A tilting pod is driven by a servo on one side. We need the fixed arm that carries its other bearing. Datum: the tilt axis.

The arm bolts to a flat upright face with two M3 screws, 29 mm inboard of the axis and 4.5 mm above and below it. The face is 18 mm high, 9 mm to each side of the axis, which is all the height there is. It runs out to 22.5 mm inboard, and stands 1.3 mm to the servo's side of the middle of the pod's slot. The frame's rim begins 35 mm inboard. At the axis it holds a plain bush with a Ø5.5 body, 4 mm long with its flange, in which a Ø4 pin turns.

It works inside a slot in the pod, 5.6 mm wide, with 6.3 mm of room round the axis. At full upward tilt the pod comes down to 4.5 mm above the axis, between 4 and 14 mm inboard. Turned right down, it closes to 7.7 mm below the axis as far as 14 mm inboard, where the end of a servo in the pod stands in the slot, and to 8.3 mm from there to 16 mm.

With the paddle swept aside, a knock brings up to 102 N, in line with the arm or, with the pod turned down, across it. Fresh water; 20 a year.

The slot decides the thickness. With a 4 mm bush in 5.6 mm of width, a 3 mm plate leaves room on both sides. Aluminium 5052-H32 is stiff enough at that thickness and stands fresh water once anodised. The outline is laser-cut, and the bush's seat is reamed so that the bush presses in true.

The eye has a radius of 5.5 mm, inside the 6.3 mm allowed. A neck of that full height would hit the pod at full upward tilt, so its top is cut down to 3.5 mm above the axis. That clears the pod by about 1 mm.

The neck is then 9 × 3 mm. With 102 N across the eye, 15 mm away, it sees 1,530 / (3 × 9²/6) = 38 MPa, far below yield. Toward the screws the plate widens to 18 mm. On its lower side this begins 17 mm inboard, where the lowered pod no longer reaches.

The part in build123d (millimetres):

```python
"""Idler link. Carries the pod's tilt axis on the side away from its servo. Its neck is cut down to pass the pod at full upward tilt.
Drawn lying flat: the tilt axis is Z, through the origin, and points toward the servo; Y is up, and inboard is -X."""

from build123d import *

M3_CLEAR = 3.4
DISC_T = 5
DISC_GAP = 8
MOUNT_H = 2 * DISC_T + DISC_GAP
LINK_T = 3
LINK_EYE = 5.5
LINK_NECK = 3.5
LINK_ROOT = (-34, -24)
LINK_SCREW_X, LINK_SCREW_Z = -29, 4.5
BUSH_D = 5.5

half = MOUNT_H / 2
with BuildPart() as link:
    with BuildSketch() as outline:
        Polygon((LINK_ROOT[0], -half), (LINK_ROOT[1], -half), (LINK_ROOT[1] + 7, -LINK_EYE), (0, -LINK_EYE), (0, LINK_NECK),
                (LINK_ROOT[1] + 9, LINK_NECK), (LINK_ROOT[1], half), (LINK_ROOT[0], half), align=None)
        Circle(LINK_EYE)
        fillet(outline.vertices().filter_by_position(Axis.X, LINK_ROOT[0], -1), 2)
    extrude(amount=LINK_T)
    Hole(BUSH_D / 2)
    with Locations(*[(LINK_SCREW_X, z) for z in (-LINK_SCREW_Z, LINK_SCREW_Z)]):
        Hole(M3_CLEAR / 2)

result = link.part
```
